We need 20,000 a year of the tube that holds the stator of a fanless 750 W servo motor, carries away its heat and takes its 7.1 N m of peak torque. Measured back from its front face, it grips a laminated stack 72.1 mm across from 13 to 73 mm, and at 90 mm it ends; covers with spigots 4.5 mm long enter both ends, 72 mm in front and 71 behind, drawn together by four M4 screws at x -18.2, y 35.2 mm and each quarter turn, while four M3 screw tips reach 2.7 mm into the rear face at the mirrored places. It must stay within an 80 mm square and let 10 mm screw heads pass on a 90 mm circle at the diagonals; a cable outlet sits on its top, with two M3 screws 23 mm apart, 83.5 mm back, and a wire spout of 14 x 5.6 mm centred 82.2 mm back.

The section is the same from end to end, so I extrude it in 6063-T6, saw it to 90 mm and bore it. Aluminium also spreads the winding's heat.

The outline is a 79 mm round with four flats 46 mm wide at 80 across. The screw heads reach in to a radius of 40 mm and clear the round by 0.5. The lugs beside the flats hold eight extruded holes of 4.5 mm: four for the M4 screws, four for the M3 tips. Between hole and stator bore 1.4 mm of wall remains, and 0.9 at the lead-in of the front mouth, the thinnest place.

The bore is 72 mm down to 73 mm and 71 behind. That step stops the stack, which is shrunk in with 0.1 mm. The wire slot begins 5 mm from the rear end, just clear of the 4.5 mm spigot. At the outlet screws the wall is over 6 mm thick, enough for M3 threads straight in the aluminium.

CAD program (OpenSCAD, mm):

```openscad
// Frame. Origin on the axis in its front face, z forward, y up toward the cable outlet.
//
// The stations (Z_...) count from the motor's mounting face, 15 mm ahead of the front face; the cable stands at Z_OUTLET.

$fn = 192;
eps = 0.01;

SIDE = 80;
FLAT = 46;  // width of the four flats
WAIST = 79;  // round between the flats; clears the heads of the mounting screws
EDGE_R = 1.5;
ROOT_R = 3;
LUG = [18.2, 35.2];  // long screws run in the lugs beside each flat
LEFT = -1;  // left lugs: the M4 screws
RIGHT = 1;  // right lugs: the tips of the M3 screws
Z_FRAME = -15;
Z_BRACKET = -105;
CLEAR_M4 = 4.5;
LEAD = 0.5;  // lead-in chamfers
FRONT_BORE = 72;  // stator seat
BORE = 71;  // all spigots behind it
Z_STACK = -88;
Z_OUTLET = -103;
WIRE_SLOT = [14, 5.6, 5.8];  // across, along, ahead of the cable
OUTLET_SCREW = [11.5, 4.5];  // across, ahead of the cable
FRAME_L = Z_FRAME - Z_BRACKET;

module lugs(hand) {
    for (a = [0 : 90 : 270])
        rotate(a) translate([hand * LUG[0], LUG[1]]) children();
}

module body_section() {
    offset(r = EDGE_R) offset(delta = -EDGE_R)
        offset(r = -ROOT_R) offset(delta = ROOT_R) {
            circle(d = WAIST);
            square([SIDE, FLAT], center = true);
            square([FLAT, SIDE], center = true);
        }
}

module extrusion_section() {
    difference() {
        body_section();
        for (hand = [LEFT, RIGHT])
            lugs(hand) circle(d = CLEAR_M4);
    }
}

// Radii and heights, to revolve about z.
module tube_bore(length, front, step) {
    rotate_extrude()
        polygon([
            [0, eps],
            [front / 2 + LEAD, eps],
            [front / 2 + LEAD, 0],
            [front / 2, -0.9],
            [front / 2, step],
            [BORE / 2, step],
            [BORE / 2, 0.9 - length],
            [BORE / 2 + LEAD, -length],
            [BORE / 2 + LEAD, -length - eps],
            [0, -length - eps]
        ]);
}

module slot(across, along) {
    hull()
        for (side = [-1, 1])
            translate([side * (across - along) / 2, 0]) circle(d = along);
}

module cable_outlet() {
    translate([0, SIDE / 2 + eps, Z_OUTLET - Z_FRAME])
        rotate([90, 0, 0])
            linear_extrude(10 + eps) {
                translate([0, WIRE_SLOT[2]]) slot(WIRE_SLOT[0], WIRE_SLOT[1]);
                for (side = [-1, 1])
                    translate([side * OUTLET_SCREW[0], OUTLET_SCREW[1]]) circle(d = 3);
            }
}

module frame() {
    difference() {
        translate([0, 0, -FRAME_L]) linear_extrude(FRAME_L) extrusion_section();
        tube_bore(FRAME_L, FRONT_BORE, Z_STACK - Z_FRAME);
        cable_outlet();
    }
}

frame();
```
